We need a cover for the open end of a worm gearbox's bore on an outdoor rover, to keep stones and mud off the sealed bearing inside. From the barrel's end face, the bore is 24 mm across with a 0.5 mm chamfer at its mouth, and a groove 24.8 mm across lies between 7.2 and 9.0 mm deep, its outer flank sloping at 30 degrees to the axis. The bore is free to a depth of 11.5 mm, and the barrel is 40 mm across outside. The cover carries no load but shaking, and a user must be able to push it on and pull it off by hand, without tools. The yearly need is 100.

Hand fitting into a grooved bore suggests a snap, and acetal is springy enough for it. For 100 a year I turn the cover from bar and mill the slits and flats, without a mould.

The spigot is 9.5 mm long, with a 21 mm bore and a neck of 23.9 mm, so its wall is 1.45 mm. Three cuts 6 mm wide divide it into six fingers. A bead 24.6 mm across makes each finger bend 0.3 mm in the 24 mm bore; as a plain strip that strains it by 1.5 x 1.45 x 0.3 / 7.4² = 1.2%. The bead's front slopes at 20 degrees and its back at 30, so it goes on more easily than it comes off. I estimate 45 N and 60 N, to be tested.

The disc is 4 mm thick and 75 mm across, with two flats 67 mm apart. Its rim overhangs the barrel by at least 13 mm, which gives fingers a hold.

The part in FreeCAD (millimetres):

```python
"""End cover."""

import FreeCAD as App
import Part
from FreeCAD import Vector
from math import radians, tan

WORM_BEARING = (12, 24, 6)
COVER_D, COVER_FLATS, COVER_T = 75, 67, 4
COVER_NECK_D, COVER_NECK_L, COVER_SPIGOT_L, COVER_BORE = WORM_BEARING[1] - 0.1, 6.4, 9.5, 21
COVER_BEAD_D, COVER_CREST, COVER_LEAD, COVER_BACK = WORM_BEARING[1] + 0.6, 0.8, 20, 30  # the bead's diameter, its crest and its two slopes
COVER_FINGERS, COVER_SLIT_W = 6, 6  # they snap into a groove in the worm's bore: on with 45 N, off with 60


def turned(*points):
    """A round solid from its half section, (radius, z)."""
    corners = [Vector(r, 0, z) for r, z in points]
    profile = Part.Face(Part.makePolygon(corners + corners[:1]))
    return profile.revolve(Vector(0, 0, 0), Vector(0, 0, 1), 360)


def cover_bead(diameter):
    """How far from the cover's disc the bead's back slope reaches that diameter."""
    return COVER_NECK_L + (diameter - COVER_NECK_D) / 2 / tan(radians(COVER_BACK))


def cover_spigot():
    """The spigot's outside from its tip to the disc: diameter, and distance from the disc."""
    crest = cover_bead(COVER_BEAD_D)
    tip = COVER_BEAD_D - 2 * (COVER_SPIGOT_L - crest - COVER_CREST) * tan(radians(COVER_LEAD))
    return [(tip, COVER_SPIGOT_L), (COVER_BEAD_D, crest + COVER_CREST), (COVER_BEAD_D, crest), (COVER_NECK_D, COVER_NECK_L), (COVER_NECK_D, 0)]


def make_end_cover():
    disc = Part.makeCylinder(COVER_D / 2, COVER_T)
    disc = disc.common(Part.makeBox(COVER_FLATS, COVER_D, COVER_T, Vector(-COVER_FLATS / 2, -COVER_D / 2, 0)))
    spigot = turned((COVER_BORE / 2, 0), (COVER_BORE / 2, -COVER_SPIGOT_L), *[(d / 2, -z) for d, z in cover_spigot()])
    slit = Part.makeBox(COVER_D, COVER_SLIT_W, COVER_SPIGOT_L, Vector(-COVER_D / 2, -COVER_SLIT_W / 2, -COVER_SPIGOT_L))
    for i in range(COVER_FINGERS // 2):
        spigot = spigot.cut(slit.rotated(Vector(0, 0, 0), Vector(0, 0, 1), i * 360 / COVER_FINGERS))
    return disc.fuse(spigot).removeSplitter()


result = make_end_cover()
Part.show(result)
```
